- Cover for the left end of a medium-voltage switchboard. The last side wall has a busbar window, a wire notch, a slot for the earth bar (34 x 87 mm, near the rear foot) and spare holes of up to 11 mm, which must not stay open: nothing over 2.5 mm may get in. The notch runs out through the wall's front edge; there the switchboard's front frame covers it.
- Datum: that wall's outer face (x = 0, outward), its front edge (y = 0, backward) and the ground (z = 0). With rear wall and roof it is 820 deep and 1,850 high; the wall's edges are rounded to 3.8 mm.
- Rivet heads stand 3 mm out of the wall.
- The wall has 9 mm holes for M8 x 16 bolts, put in from inside, at (y, z) = (110, 250), (790, 250) and (790, 1570). A 3.8 mm pilot hole at (46, 1243) takes a screw from outside.
- The wall's sheet is 1.9 mm thick.
- Two feet, 4.76 mm thick, come between this part and the ground.
- Room: 175 mm beyond the wall.
- Load: its own weight and people leaning on it, in a damp, unheated room.
- Yearly need: 100.

I close the wall with one shallow pan that covers its full depth and all but the lowest 5 mm of its height, so the window, notch, slot and spare holes need no covers of their own. Sheet steel of 1.9 mm is laser-cut, folded on four sides and powder-coated. At 100 a year that avoids a press tool.

The pan is 18 mm deep. Inside, 16.1 mm remains between sheet and wall. That clears the rivet heads and gives length for tapped bosses: an M8 x 16 bolt passes 1.9 mm of wall and enters 14.1 mm, without touching the outer sheet. So three of the four fixings don't show, and can't be undone from outside. The fourth is a screw through the only hole, 5.5 mm wide; a spacer behind it, 16.1 mm long, keeps the screw from pulling the sheet in. Bosses, spacer and feet are pieces of their own, welded to the pan, and aren't in the program below.

The four flanges stiffen the large face and reach back to the wall. The lower one lands on it; the other three, at the wall's rounded edges, leave about 0.5 mm. At the corners they run on until only a hairline is left between them. The lower edge is at z 4.76, on the feet, so the coated fold doesn't scrape on the ground.

CAD program (CadQuery, mm):

```python
"""Left end sheet.

The origin is the brief's datum, but x runs inward: the wall's outer face is at x = 0, the sheet's at x = -18.
"""

import math

import cadquery as cq

T = 1.9  # 2 mm sheet
THICK = 4.76
SCREW_HOLE = 5.5
DEPTH = 820
HEIGHT = 1850
END_DEPTH = 18
END_SCREW = (46, 1243)

bend = 2 * T
width = DEPTH - 2 * bend
height = HEIGHT - THICK - 2 * bend
mid_y, mid_z = DEPTH / 2, (THICK + HEIGHT) / 2


def flange(y, z, inward, length):
    """A flange toward +X with its bend, centred on an outer edge of the sheet. Closed corners leave a hairline."""
    inward = cq.Vector(*inward)
    across = cq.Plane(origin=(-END_DEPTH, y, z), xDir=inward, normal=inward.cross(cq.Vector(1, 0, 0)))
    outer = bend * (1 - math.sqrt(0.5))
    inner = bend - T * math.sqrt(0.5)
    corner = (
        cq.Workplane(across)
        .moveTo(bend, 0)
        .threePointArc((outer, outer), (0, bend))
        .lineTo(T, bend)
        .threePointArc((inner, inner), (bend, T))
        .close()
        .extrude(length / 2, both=True)
    )
    upright = (
        cq.Workplane(across)
        .moveTo(T / 2, (bend + END_DEPTH) / 2)
        .rect(T, END_DEPTH - bend)
        .extrude(length / 2 + T - 0.2, both=True)
    )
    return corner.union(upright)


sheet = (
    cq.Workplane("YZ", origin=(-END_DEPTH, 0, 0))
    .moveTo(mid_y, mid_z)
    .rect(width, height)
    .moveTo(*END_SCREW)
    .circle(SCREW_HOLE / 2)
    .extrude(T)
    .union(flange(0, mid_z, (0, 1, 0), height))
    .union(flange(DEPTH, mid_z, (0, -1, 0), height))
    .union(flange(mid_y, THICK, (0, 0, 1), width))
    .union(flange(mid_y, HEIGHT, (0, 0, -1), width))
)

result = sheet
```
